Design the shaft of a small propeller motor that spins at up to 24,500 rpm. Heights in mm from the mounting face, which the rotor must not touch.

- Two 5 x 11 x 5 ball bearings sit in the fixed base, at 2.6 to 7.6 and 12.5 to 17.5. Their inner rings are 6.9 across.
- The aluminium rotor bell has a 5.00 bore from 20 to 24. It must not slip while the propeller nut is tightened with the bell held.
- The propeller, bore 5.03, sits from 24 to 31.5. An M5 lock nut 7.3 high follows, and full thread must pass right through it.
- The propeller pulls upward with up to 17 N, and the shaft must stay in its bearings. Axial forces may reach the inner rings only.
- Propeller torque passes from bell to propeller directly.
- Dry weather, open motor. 2,000 a year.

An open motor asks for a shaft that resists rust and can be ground true: stainless steel 420, turned, hardened to about 33 HRC, with journal and bell seat ground.

A 6.8 mm collar between 17.5 and 20 spaces the bell from the upper bearing. It is smaller than the 6.9 mm inner ring, so it touches nothing else. Above it the bell's seat is 5.035 mm, a press fit of up to 0.035 mm. An estimate, still to be tested, is that it holds at least 1.6 N·m while the nut is turned.

The top ends at 39.4. Its 0.6 mm chamfer begins at 38.8, exactly where the nut ends, so full thread fills the nut.

The lower end is tapped M3, 6.5 mm deep, for a screw and washer that take the 17 N. It stops at 2.5, 0.1 mm below the bearing. The washer therefore seats on the shaft, and tightening the screw cannot squeeze the bearings. The washer must be a small one, 6 mm across and 0.5 mm thick, as the standard 7 mm would overhang the inner ring. The screw is an M3 x 6 button head: its 1.65 mm head stays 0.35 mm clear of the mounting face, which a 3 mm cap head would pass by 1 mm.

The model, in build123d:

```python
"""Motor shaft."""

from math import radians, tan
from build123d import *

PITCH = {1.6: 0.35, 2: 0.4, 3: 0.5, 5: 0.8}
TAP_RUNOUT = 2  # pitches of core hole under a blind thread
BEARING = (5, 11, 5)
BEARING_ZS = (2.6, 12.5)
TUBE_TOP = BEARING_ZS[1] + BEARING[2]
HUB_Z = 20
SEAT_Z = 24
SHAFT_D = 5
SHAFT_PRESS = 0.035
COLLAR_D = 6.8
SHAFT_TOP = 39.4
SHAFT_TIP = 0.6
END_THREAD = 6.5
SHAFT_END = BEARING_ZS[0] - 0.1


def turned(profile):
    """A solid about z from its half section of (radius, z)."""
    with BuildPart() as solid:
        with BuildSketch(Plane.XZ):
            Polygon(*profile, align=None)
        revolve(axis=Axis.Z)
    return solid.part


def core_depth(m, depth):
    return depth + TAP_RUNOUT * PITCH[m]


def tapped_hole(m, depth):
    """The room of a blind tapped hole below z = 0: thread, core hole and drill point."""
    core, end = (m - PITCH[m]) / 2, core_depth(m, depth)
    return turned([(0, 0), (m / 2, 0), (m / 2, -depth), (core, -depth), (core, -end), (0, -end - core * tan(radians(31)))])


LEAD_IN = 0.3

r, seat = SHAFT_D / 2, (SHAFT_D + SHAFT_PRESS) / 2
with BuildPart() as shaft:
    add(turned([(0, SHAFT_END), (r - LEAD_IN, SHAFT_END), (r, SHAFT_END + LEAD_IN), (r, TUBE_TOP), (COLLAR_D / 2, TUBE_TOP), (COLLAR_D / 2, HUB_Z), (seat, HUB_Z),
                (seat, SEAT_Z - LEAD_IN), (r, SEAT_Z), (r, SHAFT_TOP - SHAFT_TIP), (r - SHAFT_TIP, SHAFT_TOP), (0, SHAFT_TOP)]))
    with Locations(Location((0, 0, SHAFT_END), (180, 0, 0))):
        add(tapped_hole(3, END_THREAD), mode=Mode.SUBTRACT)

result = shaft.part
```
